- Ties the end of a flat steel spring to the outer tube of a telescopic arm, and is the moving stop at the end of its stroke.
- It travels inside the inner tube, a square bore of 41 mm. Datum: the tube's axis, midway between the bolts below.
- Two 6 mm bolts from the outer tube cross the bore parallel to the strip's width, 18 mm apart along it, 4 mm off the axis on the side away from the spring. They are put in blind, their M5 threaded ends first, and until then only the bore guides the part, which the strip already pulls onto the buffer.
- Spring strip: 30 mm wide, 0.5 mm thick, its inner face 13 mm from the axis. A plate of 16 x 30 x 2 mm clamps it with two M3 x 8 screws, 16 mm apart across the strip.
- A 25 mm rubber buffer, in line with the bolts, meets one end 22 mm from the datum.
- Pull 66 N; about 1.7 kN when the buffer stops 10 J in 12 mm.
- Yearly need: 1.

The difficulty is finding two bolt holes blind, so the bore has to do the guiding. The block is 44 mm long and 36 mm deep. One side runs 0.75 mm from the tube's wall, and an 8 mm heel reaches across to the opposite wall with the same gap. The bolt holes are 6.2 mm with a 0.6 mm lead-in, which draws the block into place. The strip pulls on one side of the axis and the buffer pushes on the other, which turns the block until the heel and the far end of its long side touch opposite walls, 41 mm apart along the tube. That takes up both gaps, 1.5 mm, and the farther hole, 9.5 mm from the middle between these contacts, lies 9.5 × 1.5 / 41 = 0.35 mm off. A bolt's 5 mm end passes freely; its 6 mm shank reaches 3 + 0.35 = 3.35 mm from the hole's middle, inside the mouth's radius of 3.7 mm. Two chamfers of 2 mm let it enter the tube heel first.

Between heel and end the top is cut down to 13 mm from the axis, a flat seat for the strip with two M3 threads. The 5.5 mm radius at the heel stops 0.5 mm short of the strip's end.

The full end face backs the buffer. At 1.7 kN the two bolts press on the holes with 1,700 / (2 × 6 × 36) = 4 MPa, so aluminium is ample. It is milled from a block, its cross threads drilled in a jig.

The part in CadQuery (millimetres):

```python
"""Spring anchor."""

import math
import cadquery as cq

LEAD_IN = 0.6
PITCH = {2: 0.4, 2.5: 0.45, 3: 0.5, 4: 0.7, 5: 0.8, 6: 1}
DRILL_POINT = 118
INNER_STOCK = 45
INNER_WALL = 2
DRUM_Y = -9
LEAF_T = 0.25
LEAVES = 2
STAND_OFF = 22.5
ANCHOR_L, ANCHOR_H, STRIP_PLATE, STRIP_SCREWS = 44, 36, (16, 2), 16
ANCHOR_GAP, ANCHOR_HEEL, ANCHOR_HOLE = 0.75, 8, 6.2  # until it is bolted, the inner tube guides the anchor by its side and heel: its holes stay within 0.4 of their place
STOP_Y = -4
STOP_BOLTS_APART = 18
INNER_BORE = INNER_STOCK - 2 * INNER_WALL
STRIP_Y, STRIP_T = DRUM_Y + STAND_OFF, LEAVES * LEAF_T


def point(d):
    return d / 2 / math.tan(math.radians(DRILL_POINT / 2))


def tapped(d, engaged):
    """A blind thread with two pitches to spare, and two more of core hole."""
    core, thread = d - PITCH[d], engaged + 2 * PITCH[d]
    drilled = thread + 2 * PITCH[d]
    return (
        cq.Workplane("XY")
        .polyline([(0, 0), (d / 2, 0), (d / 2, -thread), (core / 2, -thread), (core / 2, -drilled), (0, -drilled - point(core))])
        .close()
        .revolve(360, (0, 0, 0), (0, 1, 0))
    )


side, face, end = INNER_BORE / 2 - ANCHOR_GAP, STRIP_Y - STRIP_T, ANCHOR_L / 2

# it goes into the tube heel first, on two chamfers
anchor = (
    cq.Workplane("XY")
    .polyline([(-end, -side), (end, -side), (end, face), (ANCHOR_HEEL - end, face), (ANCHOR_HEEL - end, side), (-end, side)])
    .close()
    .extrude(ANCHOR_H / 2, both=True)
    .edges("|Z").edges("<X").chamfer(2)
)
for x, y, r in [(end, -side, 1), (end, face, 2), (ANCHOR_HEEL - end, face, 5.5), (ANCHOR_HEEL - end, side, 1)]:
    anchor = anchor.edges("|Z").edges(cq.selectors.NearestToPointSelector((x, y, 0))).fillet(r)

anchor = (
    anchor.copyWorkplane(cq.Workplane("XY", origin=(0, STOP_Y, ANCHOR_H / 2)))
    .pushPoints([(-STOP_BOLTS_APART / 2, 0), (STOP_BOLTS_APART / 2, 0)])
    .cskHole(ANCHOR_HOLE, ANCHOR_HOLE + 2 * LEAD_IN, 90)
)

strip_hole = tapped(3, 8 - STRIP_PLATE[1])
for z in (-STRIP_SCREWS / 2, STRIP_SCREWS / 2):
    anchor = anchor.cut(strip_hole.translate((0, face, z)))

result = anchor
```
